Each of a cargo drone's six motors stands on a carbon arm tube of 50 mm, and this piece joins the two, which makes 1,800 a year. Measured from the point where the rotor's axis crosses the tube's, the motor's flat foot lies 40 mm up with M4 threads at (±17, ±34), x along the tube; an end cap begins at x = 41 and the speed controller at x = -64. The rotor lifts 363 N and twists with 17 N m at peak, it shakes all day, and mechanics must be able to take the motor off with hand tools.

The mount must hold a thin tube without crushing it, and must never turn on it. I mill it from 6061-T6 as one clamp with a plate on top.

It is 78 mm long, which leaves 2 mm to the end cap and spreads the grip. The bore is 50.1 mm with 2.45 mm of wall. Its 0.6 mm lead-in chamfer is at x = -39, because the clamp slides on over the tube's outer end with that end first: with 0.05 mm of play all round, a sharp edge there would scrape the tube. A slit underneath is drawn shut by three M4 screws at 24 mm pitch, and a cross hole at x = 12 takes rivets from both sides, so the tube can't slip round if a screw loosens.

The plate is 6 mm thick and 82 mm wide, to reach the motor's threads. Its screws go in from below, so the motor comes off while the clamp stays put. Windows of 12 x 28 mm save weight in the clamp's sides and leave bands of 12 mm between them, one of which carries the rivet.

The part in build123d (millimetres):

```python
"""Motor mount."""

import math
from build123d import *

SEAT_D = 50.1
SLEEVE_R = 27.5
BLEND = 8.5  # between a sleeve and its keels
LUG_W = 16
LUG_OUT = 44
PINCH_AT = 37
SLIT_W = 2
RIVET_HOLE = 4.1
MOUNT_L, MOUNT_TOP, MOUNT_PLATE, MOUNT_W, MOUNT_PITCH, MOUNT_RIVET = 78, 40, 6, 82, 24, 12
MOTOR_SCREWS = [(x, y) for x in (-17, 17) for y in (-34, 34)]
CLEAR = {3: 3.4, 4: 4.5, 5: 5.5, 6: 6.6, 8: 9.0}
X, Y, Z = Vector(1, 0, 0), Vector(0, 1, 0), Vector(0, 0, 1)
UP = (Align.CENTER, Align.CENTER, Align.MIN)


def round_off(radius, *points):
    """Rounds the corners of the sketch that lie nearest to the points."""
    fillet([min(vertices(), key=lambda v: math.dist((v.X, v.Y), p)) for p in points], radius)


def outline(*corners, mode=Mode.ADD):
    """A polygon in the sketch; a third number is that corner's radius."""
    points = [c[:2] for c in corners]
    if sum(a[0] * b[1] - a[1] * b[0] for a, b in zip(points, points[1:] + points[:1])) < 0:
        points.reverse()
    Polygon(*points, align=None, mode=mode)
    for radius in sorted({c[2] for c in corners if len(c) > 2}):
        round_off(radius, *[c[:2] for c in corners if c[2:] == (radius,)])


def slab(xs, ys, zs, mode=Mode.ADD):
    with Locations((sum(xs) / 2, sum(ys) / 2, sum(zs) / 2)):
        Box(abs(xs[1] - xs[0]), abs(ys[1] - ys[0]), abs(zs[1] - zs[0]), mode=mode)


def rod(d, length, along, *points, mode=Mode.ADD):
    with Locations(*[Plane(p, z_dir=along).location for p in points]):
        Cylinder(d / 2, length, align=UP, mode=mode)


def drill(d, depth, along, *points):
    rod(d, depth, along, *points, mode=Mode.SUBTRACT)


def seat(d, depth, along, *points, lead=0.6):
    """A bore with a lead-in chamfer."""
    drill(d, depth, along, *points)
    with Locations(*[Plane(p, z_dir=along).location for p in points]):
        Cone(d / 2 + lead, d / 2, lead, align=UP, mode=Mode.SUBTRACT)


def pinch(width, along, *points):
    """M4 across a slit lug: clear in the near half, tapped in the far one. The points lie in the slit."""
    drill(CLEAR[4], width / 2, -along, *points)
    drill(4, width / 2, along, *points)


def keeled(radius, keels, blend):
    """A sleeve's section: a disc with keels (reach along the sketch's x, width), blended in."""
    with BuildSketch() as section:
        Circle(radius)
        for reach, width in keels:
            with Locations((reach / 2, 0)):
                Rectangle(abs(reach), width)
        round_off(blend, *[(math.copysign(math.sqrt(radius ** 2 - width ** 2 / 4), reach), side * width / 2) for reach, width in keels for side in (-1, 1)])
    return section.sketch


half, wide, under = MOUNT_L / 2, MOUNT_W / 2, MOUNT_TOP - MOUNT_PLATE
with BuildPart() as part:
    with BuildSketch(Plane.YZ):
        add(keeled(SLEEVE_R, [(-LUG_OUT, LUG_W)], BLEND), rotation=90)
        outline((-wide, MOUNT_TOP), (-wide, under), (-5, under), (-5, 0), (5, 0), (5, under), (wide, under), (wide, MOUNT_TOP))
        neck = math.sqrt((SLEEVE_R + BLEND) ** 2 - (under - BLEND) ** 2)  # the blends under the plate have their centres here
        touch = SLEEVE_R / (SLEEVE_R + BLEND)
        outline((-neck, under), (-neck * touch, (under - BLEND) * touch), (neck * touch, (under - BLEND) * touch), (neck, under))
        with Locations((-neck, under - BLEND), (neck, under - BLEND)):
            Circle(BLEND, mode=Mode.SUBTRACT)
    extrude(amount=half, both=True)
    with BuildSketch():
        corners = [(half, SLEEVE_R + 1), (half - 14, wide, 10)]
        outline(*corners, *[(-c[0], *c[1:]) for c in corners[::-1]], *[(-c[0], -c[1], *c[2:]) for c in corners], *[(c[0], -c[1], *c[2:]) for c in corners[::-1]])
    extrude(amount=LUG_OUT, both=True, mode=Mode.INTERSECT)
    seat(SEAT_D, MOUNT_L, X, (-half, 0, 0))  # this end goes on to the tube first
    drill(48, MOUNT_TOP - SLEEVE_R, -Z, (0, 0, MOUNT_TOP))
    with BuildSketch(Plane.XZ):
        with Locations(*[(k * MOUNT_PITCH, -3) for k in (-1, 0, 1)]):
            SlotOverall(28, 12, rotation=90)  # the windows between the clamp's bands
    extrude(amount=wide, both=True, mode=Mode.SUBTRACT)
    slab((-half, half), (-SLIT_W / 2, SLIT_W / 2), (-LUG_OUT, 0), Mode.SUBTRACT)
    pinch(LUG_W, -Y, *[(k * MOUNT_PITCH, 0, -PINCH_AT) for k in (-1, 0, 1)])
    drill(CLEAR[4], MOUNT_PLATE, -Z, *[(x, y, MOUNT_TOP) for x, y in MOTOR_SCREWS])
    drill(RIVET_HOLE, 2 * SLEEVE_R, -Y, (MOUNT_RIVET, SLEEVE_R, 0))

result = part.part
```
